A robot's forearm is bolted to its roll reducer through this hub. Heights are from the reducer's output face, angles from one common zero.

- Output: Ø97, with a recess Ø49 × 2 and twelve M5 threads on Ø72, the first at 15°. The fast input shaft, Ø44, ends 1 mm above the face. The fixed case lies 1 mm below it.
- Forearm: its face lies at 25 mm, with a Ø88 H7 bore 6 deep, eight M6 screws on Ø102 from 22.5°, and a 6 mm dowel on the same circle at −90°.
- A lip seal for Ø120 runs at heights 13 to 21.
- A cable sleeve of Ø33.9 passes through the middle; its Ø62 flange is held by three M3 screws on Ø55 from 0°.
- Load: 168 N m of torque at peak, and 365 N m of tilting in an emergency stop.
- 400 a year.

A lip seal rubs on this part and screws are pulled hard in its threads, so I choose C45 steel, turned from bar, drilled and blackened. Soft and merely turned, it would wear under the lip, and its tool marks would carry grease past it. So before blackening, the Ø120 track is induction-hardened to at least 45 HRC and plunge-ground to Ra 0.2 to 0.8 µm.

It is a cup. Its 9 mm floor is screwed to the output by twelve M5 screws, and a tilt of 365 N m pulls the worst of them with 4 × 365 / (12 × 0.072) = 1.7 kN. A 1.5 mm spigot in the output's recess centres it. Inside the spigot a Ø45.5 relief, up to 2 mm above the face, clears the fast shaft.

The waist is Ø96, so the hub touches only the turning output. Above it the Ø120 flange is 19 mm thick: it is the seal's track, and it holds M6 threads 15 mm deep without the drill breaking out. The seal slides on from the forearm's end. A plain chamfer there, 1.5 mm at 45° down to Ø117, would be 15° too steep and end 2.5 mm too wide: it could turn the lip over. So the flange ends in a cone at 30° to the axis, down to Ø114.5. It is 4.8 mm long and starts at a height of 20.2 mm, clear of the lip itself, which runs at about 15 mm. A 4 mm pilot centres the forearm. The well is Ø82, wide enough for the M5 heads and their key.

The part in CadQuery (millimetres):

```python
"""J4 hub."""

import math
import cadquery as cq

LEAD = 0.5  # lead-in chamfer of seats and pilots
PILOT_PLAY = 0.04  # comes off a pilot's diameter
PITCH = {3: 0.5, 6: 1}
CLEARANCE = {5: 5.5}
DRILL_POINT = 140


def drill(radius, start, count, z, d, depth, core, drilled):
    """Tools for a circle of blind holes that enter a face at height z; `drilled` is the depth of the drill's full diameter."""
    point = core / 2 / math.tan(math.radians(DRILL_POINT / 2))
    tool = (
        cq.Workplane("XZ")
        .polyline([(0, 0), (d / 2, 0), (d / 2, -depth), (core / 2, -depth), (core / 2, -drilled), (0, -drilled - point)])
        .close()
        .revolve(360, (0, 0, 0), (0, 1, 0))
        .val()
    )
    return (
        cq.Workplane("XY", origin=(0, 0, z))
        .polarArray(radius, start, 360, count)
        .eachpoint(lambda place: tool.moved(place), True)
    )


def tapped(pcd, start, count, z, d, depth):
    """Tools for a bolt circle of tapped holes."""
    return drill(pcd / 2, start, count, z, d, depth, d - PITCH[d], depth + 2 * PITCH[d])


# J4, size 32
REDUCER_OUTPUT = 25  # output face over the seat
REDUCER_OUTPUT_PCD = 72
REDUCER_OUTPUT_SCREW = 5
REDUCER_OUTPUT_COUNT = 12
REDUCER_RECESS = 49  # in the output face
REDUCER_BORE = 36
REDUCER_SHAFT = 44
RECESS_SPIGOT = 1.5
SHAFT_RELIEF = (1.5, 2)
ROLL_SEAL = (120, 140, 8)
ROLL_LEAD_D, ROLL_LEAD_ANGLE = 114.5, 30  # small end of the cone that the seal's lip slides on over, and its angle to the axis
ROLL_LEAD = (ROLL_SEAL[0] - ROLL_LEAD_D) / 2 / math.tan(math.radians(ROLL_LEAD_ANGLE))  # the cone's length

DRUM_FRONT = -196
J4_SEAT_X = -147
J4_OUTPUT_X = J4_SEAT_X - REDUCER_OUTPUT
ROOT_PCD = 102
ROOT_PILOT = 88
HUB_LENGTH, HUB_FLOOR, HUB_WAIST, HUB_WELL, HUB_FLANGE = J4_OUTPUT_X - DRUM_FRONT + 1, 9, 96, 82, 19
SLEEVE_D = REDUCER_BORE - 2
SLEEVE_PCD = 55


def lathe_section(*corners):
    """Corners (diameter, z), or (diameter, z, chamfer), as radii with the chamfers cut."""
    points, section = [cq.Vector(c[0] / 2, c[1]) for c in corners], []
    for before, p, after, c in zip(points[-1:] + points, points, points[1:] + points[:1], corners):
        section += [p + (q - p).normalized() * c[2] for q in (before, after)] if len(c) > 2 else [p]
    return [(round(p.x, 4), round(p.y, 4)) for p in section]


HUB_SPIGOT, HUB_RELIEF = REDUCER_RECESS - PILOT_PLAY, REDUCER_SHAFT + SHAFT_RELIEF[0]
HUB_SECTION = lathe_section(
    (HUB_RELIEF, -RECESS_SPIGOT),
    (HUB_SPIGOT, -RECESS_SPIGOT, LEAD),
    (HUB_SPIGOT, 0),
    (HUB_WAIST, 0, LEAD),
    (HUB_WAIST, HUB_LENGTH - HUB_FLANGE),
    (ROLL_SEAL[0], HUB_LENGTH - HUB_FLANGE, LEAD),
    (ROLL_SEAL[0], HUB_LENGTH - ROLL_LEAD),
    (ROLL_LEAD_D, HUB_LENGTH),
    (ROOT_PILOT - PILOT_PLAY, HUB_LENGTH),
    (ROOT_PILOT - PILOT_PLAY, HUB_LENGTH + 4, LEAD),
    (HUB_WELL, HUB_LENGTH + 4, LEAD),
    (HUB_WELL, HUB_FLOOR),
    (SLEEVE_D, HUB_FLOOR, LEAD),
    (SLEEVE_D, SHAFT_RELIEF[1]),
    (HUB_RELIEF, SHAFT_RELIEF[1]),
)

HUB_OUTPUT_HOLES = (
    cq.Workplane("XY")
    .polarArray(REDUCER_OUTPUT_PCD / 2, 180 / REDUCER_OUTPUT_COUNT, 360, REDUCER_OUTPUT_COUNT)
    .circle(CLEARANCE[REDUCER_OUTPUT_SCREW] / 2)
    .extrude(HUB_FLOOR)
)
HUB_SLEEVE_HOLES = tapped(SLEEVE_PCD, 0, 3, HUB_FLOOR, 3, 6)
HUB_ROOT_HOLES = tapped(ROOT_PCD, 22.5, 8, HUB_LENGTH, 6, 15)
HUB_DOWEL = drill(ROOT_PCD / 2, -90, 1, HUB_LENGTH, 6, 8, 5.8, 9)  # reamed

hub = (
    cq.Workplane("XZ")
    .polyline(HUB_SECTION)
    .close()
    .revolve(360, (0, 0, 0), (0, 1, 0))
    .cut(HUB_OUTPUT_HOLES)
    .cut(HUB_SLEEVE_HOLES)
    .cut(HUB_ROOT_HOLES)
    .cut(HUB_DOWEL)
)

result = hub
```
